Four steel posts, 60 mm square with a 6 mm wall, carry the two rail beams of a gantry. Each post needs a top to which its beam can be bolted. The beam is a 60 mm wide steel tube with 9 mm of wall on its underside, and lies centred on the post. Its seat must be 511 mm above the deck, and equal on all four posts so that the rails aren't twisted. When the gantry brakes, the joint takes 1,000 N along the beam and a moment of 255 N m in the same plane. The yearly need is 160 pieces.

Equal height is the hard requirement, and welding would spoil any face finished beforehand. The cap is therefore a plain S235 block, welded to the post first, then faced and drilled on it, all four posts to one height.

It measures 120 x 60 x 12 mm: as wide as the beam, and 30 mm past the post at each end. Four M8 screws come up from below into the beam's wall. They stand 46 mm from the post's axis along the beam, which leaves 9.5 mm between a 13 mm screw head and the post.

The moment puts 255 / 0.092 = 2.8 kN on a pair of screws. That pair pulls 16 mm outside the post's face, and the 12 mm plate bends there at about 31 MPa. The cap is powder coated with the rest of the post, its seat masked.

The model, in build123d:

```python
"""Post cap."""

from build123d import *

CLEAR = {3: 3.4, 4: 4.5, 5: 5.5, 6: 6.6, 8: 9, 10: 11}  # ISO 273 medium
WAYS = {"+X": (1, 0, 0), "-X": (-1, 0, 0), "+Y": (0, 1, 0), "-Y": (0, -1, 0), "+Z": (0, 0, 1), "-Z": (0, 0, -1)}
CUT = Mode.SUBTRACT


def both(half, about=0):
    """Two places, one to each side of a middle."""
    return about - half, about + half


def grid(xs, ys, zs):
    """Every spot that the given coordinates make."""
    xs, ys, zs = (v if isinstance(v, (list, tuple)) else [v] for v in (xs, ys, zs))
    return [(x, y, z) for x in xs for y in ys for z in zs]


def frame(origin, x, z):
    """A place whose own x and z point the named ways."""
    return Location(Plane(origin, x_dir=WAYS[x], z_dir=WAYS[z]))


def facing(spot, way):
    """A place on a face that looks the named way."""
    return frame(spot, "+Y" if way[1] == "X" else "+X", way)


POST_PLATE_T = 12
CAP_BOLTS = grid(both(46), both(15), 0)
Y_BEAM_W = 60


def block(xs, ys, zs, mode=Mode.ADD):
    with Locations((sum(xs) / 2, sum(ys) / 2, sum(zs) / 2)):
        Box(*(abs(b - a) for a, b in (xs, ys, zs)), mode=mode)


def bore(way, spots, d, depth):
    with Locations(*[facing(spot, way) for spot in spots]):
        Cylinder(d / 2, depth, align=(Align.CENTER, Align.CENTER, Align.MAX), mode=CUT)


with BuildPart() as cap:
    block(both(60), both(Y_BEAM_W / 2), (-POST_PLATE_T, 0))
    bore("+Z", CAP_BOLTS, CLEAR[8], POST_PLATE_T)

result = cap.part
```
